- An action camera's back is strapped to this plate, which stands out from a motorised foot like a shelf.
- Datum: the middle of the edge that meets the foot.
- Foot: 2.4 mm thick, two countersunk M2 holes 11 mm apart, centred on that edge.
- Camera: 59 x 41 mm back, up to 88 g, its middle 31.5 mm from the edge.
- Strap: 18 mm wide, 0.8 mm thick, 30 N of pull. It passes behind the plate and round the camera, and must slide to suit the camera's position.
- Sensor board on the back: two M2 screws 18.6 mm apart, 2.8 mm from the edge.
- Room: 61 mm long, 41 mm wide, 5 mm thick. It swings with the camera, so grams count.
- Landing load: 8.6 N at the camera's middle, in any direction.
- 1,500 a year, used outdoors in the dry.

The screws in the edge set the thickness. An M2 thread in 3 mm of aluminium 6061-T6 keeps 0.5 mm on each side, and thinner sheet would leave too little. Bending is mild: 8.6 N x 24 mm over the 10 mm of width left at the windows gives 206/15 = 14 MPa.

The plate is 59.5 x 25.4 mm, milled from sheet, with its edge holes tapped in a jig. They are drilled 5.6 mm deep and stop short of the openings, which begin at 7.5 mm.

Two strap slots, 2.5 mm wide and 41.5 mm long, let the strap slide along the camera. A middle window saves about 4 g.

The rails outside the slots are only 1.45 mm wide and are the weak spot. A 30 N strap bends them outwards and backwards with 30 x 41.5/8 = 156 N mm each way: 148 + 71 = 219 MPa, against a yield of about 276 MPa. A harder pull could bend them for good.

CAD program (CadQuery, mm):

```python
"""Camera plate.

The origin is the middle of the edge that meets the foot, but on the camera's side, not at half thickness.
x runs away from the foot, and z from the camera to the plate's back.
"""

import math
import cadquery as cq

PITCH_MOTOR_H = 23.5  # height of the foot's motor side; SENSOR_H, the middle of the sensor board, counts from the same level
M2 = 2
M2_CORE = 1.6
EDGE_TAP, EDGE_DRILL = 4.4, 5.6  # blind holes in the edge of the camera plate
LINK_CHAMFER = 0.2
PAD_T = 2.4
FOOT_SCREW_PITCH = 11
PLATE_L, PLATE_W, PLATE_T, PLATE_CORNER = 59.5, 25.4, 3, 5
PLATE_TOP = PITCH_MOTOR_H - PAD_T
STRAP_SLOT_W, STRAP_SLOT_X, STRAP_SLOT_FROM, STRAP_SLOT_TO = 2.5, 10, 7.5, 49  # from the edge that meets the foot
PLATE_WINDOW_W, PLATE_WINDOW_FROM, PLATE_WINDOW_TO = 10.4, 7.5, 55
SENSOR_H = 15.8
SENSOR_SCREW_PITCH, SENSOR_SCREW_UP = 18.6, 2.5


def pair(pitch):
    return (-pitch / 2, pitch / 2)


def edge_hole(tap, drill):
    """A blind M2 hole that enters at the origin and runs along -z."""
    point = M2_CORE / 2 / math.tan(math.radians(70))
    return (
        cq.Workplane("XZ")
        .polyline([(0, 0), (0, -drill - point), (M2_CORE / 2, -drill), (M2_CORE / 2, -tap), (M2 / 2, -tap), (M2 / 2, 0)])
        .close()
        .revolve(360, (0, 0, 0), (0, 1, 0))
    )


def camera_plate_slots():
    straps = (
        cq.Workplane("XY")
        .pushPoints([((STRAP_SLOT_FROM + STRAP_SLOT_TO) / 2, y) for y in pair(2 * STRAP_SLOT_X)])
        .slot2D(STRAP_SLOT_TO - STRAP_SLOT_FROM, STRAP_SLOT_W)
        .extrude(PLATE_T)
    )
    r, corner = PLATE_WINDOW_W / 2, 2.5
    window = (
        cq.Workplane("XY")
        .moveTo(PLATE_WINDOW_FROM + corner, -r)
        .lineTo(PLATE_WINDOW_TO - r, -r)
        .threePointArc((PLATE_WINDOW_TO, 0), (PLATE_WINDOW_TO - r, r))
        .lineTo(PLATE_WINDOW_FROM + corner, r)
        .tangentArcPoint((-corner, -corner))  # square towards the motor
        .lineTo(PLATE_WINDOW_FROM, corner - r)
        .tangentArcPoint((corner, -corner))
        .close()
        .extrude(PLATE_T)
    )
    return straps.union(window)


SENSOR_SCREWS = [(x, SENSOR_SCREW_UP) for x in pair(SENSOR_SCREW_PITCH)]
SENSOR_TAPS = [(PLATE_TOP - SENSOR_H - up, across) for across, up in SENSOR_SCREWS]

plate = (
    cq.Workplane("XY")
    .box(PLATE_L, PLATE_W, PLATE_T, centered=(False, True, False))
    .edges("|Z and >X")
    .fillet(PLATE_CORNER)
    .faces(">Z")
    .edges()
    .chamfer(LINK_CHAMFER)
    .cut(camera_plate_slots())
    .cut(cq.Workplane("XY").pushPoints(SENSOR_TAPS).circle(M2 / 2).extrude(PLATE_T))
)
for y in pair(FOOT_SCREW_PITCH):
    hole = edge_hole(EDGE_TAP, EDGE_DRILL).rotate((0, 0, 0), (0, 1, 0), -90)
    plate = plate.cut(hole.translate((0, y, PLATE_T / 2)))

result = plate
```
